- A reduction gear for the closed, greased gearboxes of a robot vacuum. The same piece must serve in two wheel drives and one roller drive: 600,000 a year.
- It turns freely on a fixed 2 mm steel pin at a quarter of the motor's speed, up to 1,850 rpm at rated load.
- Input: brass pinion, 12 teeth, module 0.6, profile shift +0.3, on 18 mm centres. Measured from the gear's lower end face, it covers at least z = 0 to 2.9.
- Output, wheel drive: 48 teeth, shift -0.3, on 18 mm centres, z = 3.1 to 5.7.
- Output, roller drive: 26 teeth, shift -0.3, on 11.4 mm centres, z = 3.2 to 6.8.
- Thrust faces of the wheel drive: z = -0.1 and 7.0.
- Torque: 36 mN m running, 91 mN m for moments in a jam.

Both outputs ask for 12 teeth of module 0.6, and the quarter speed asks for 48 on the input side, so this is a compound gear in one piece. The 48 teeth are 2.6 mm wide, within the reach of the brass pinion and clear of the next wheel at 3.1. The 12 teeth fill the rest up to 6.8 mm, which covers both outputs and leaves 0.3 mm of end play.

The small teeth decide the strength. A jam puts 91 / 3.6 = 25 N on them, about 35 MPa over 3.6 mm of width with a form factor of 0.33. Running, it is 14 MPa. Acetal takes this and slides well on steel. A shift of +0.3 keeps 12 teeth from being undercut; the 48 have -0.3, so the centres stay standard.

The bore is 2.2 mm with a lead-in at the large gear's face. Injection moulding gives both sets of teeth and the bore in one shot.

CAD program (build123d, mm):

```python
"""First gear."""

import math
from functools import cache
from build123d import *

def sin(degrees):
    return math.sin(math.radians(degrees))


def cos(degrees):
    return math.cos(math.radians(degrees))


def tan(degrees):
    return math.tan(math.radians(degrees))


def polar(radius, angle, start=(0, 0)):
    return start[0] + radius * cos(angle), start[1] + radius * sin(angle)


DRAFT = 1
PLAY = 0.2
PIN = 2  # steel pins
LEAD_IN = 0.3
MODULE = 0.6
SHIFT = 0.3
BACKLASH = 0.1
PINION_Z = 12
GEAR_Z = 48
GEAR_W = 2.6
GEAR_L = 6.8


def prism(face, z0, z1, draft=DRAFT, r=0):
    """The outline at z0, drawn to z1 and narrowing by the draft; r rounds the edges at z1."""
    face = face if face.normal_at().Z > 0 else -face
    high = abs(z1 - z0)
    solid = Solid.extrude_taper(face, (0, 0, high), draft) if draft else Solid.extrude(face, (0, 0, high))
    if r:
        solid = solid.fillet(r, solid.faces().sort_by(Axis.Z)[-1].edges())
    return Pos(0, 0, z0) * (solid if z1 > z0 else solid.mirror(Plane.XY))


def cone(d0, d1, z0, z1, at=(0, 0)):
    plane = Plane((*at, z0), x_dir=(1, 0, 0), z_dir=(0, 0, z1 - z0))
    return Solid.make_cylinder(d0 / 2, abs(z1 - z0), plane) if d0 == d1 else Solid.make_cone(d0 / 2, d1 / 2, abs(z1 - z0), plane)


def listed(shapes):
    return shapes if isinstance(shapes, list) else [shapes]


def pad(faces, z0, z1, draft=DRAFT, within=None, r=0):
    solids = [prism(face, z0, z1, draft, r) for face in listed(faces)]
    add([part for solid in solids for part in (solid & within).solids()] if within else solids)


def holes(points, d, mouth, end, lead_in=0):
    way = math.copysign(lead_in, end - mouth)
    add([cone(d, d, mouth, end, at) for at in points], mode=Mode.SUBTRACT)
    if lead_in:
        add([cone(d + 2 * lead_in, d, mouth, mouth + way, at) for at in points], mode=Mode.SUBTRACT)


def teeth(module, count, shift):
    """Involute teeth, 20 degrees, one of them on +x."""
    pitch = module * count / 2
    base, root, tip = pitch * cos(20), pitch - module * (1.25 - shift), pitch + module * (1 + shift)
    involute = lambda r: math.degrees(math.tan(a := math.acos(min(base / r, 1))) - a)
    half = lambda r: math.degrees((module * (math.pi / 2 + 2 * shift * tan(20)) - BACKLASH / 2) / (2 * pitch)) + involute(pitch) - involute(r)
    radii, edges = (root, (max(root, base) + tip) / 2 - module / 4, tip), []
    for k in range(count):
        a, step = 360 * k / count, 360 / count
        edges.append(Edge.make_three_point_arc(*[polar(r, a - half(r)) for r in radii]))
        edges.append(Edge.make_three_point_arc(*[polar(tip, a + t * half(tip)) for t in (-1, 0, 1)]))
        edges.append(Edge.make_three_point_arc(*[polar(r, a + half(r)) for r in radii[::-1]]))
        edges.append(Edge.make_three_point_arc(polar(root, a + half(root)), polar(root, a + step / 2), polar(root, a + step - half(root))))
    return Face(Wire(edges))


def compound_gear(module, count, width, length):
    with BuildPart() as gear:
        pad(teeth(module, count, -SHIFT), 0, width, 0)
        pad(teeth(module, PINION_Z, SHIFT), width, length, 0)
        holes([(0, 0)], PIN + PLAY, 0, length, LEAD_IN)
    return gear.part


@cache
def make_first_gear():
    return compound_gear(MODULE, GEAR_Z, GEAR_W, GEAR_L)


result = make_first_gear()
```
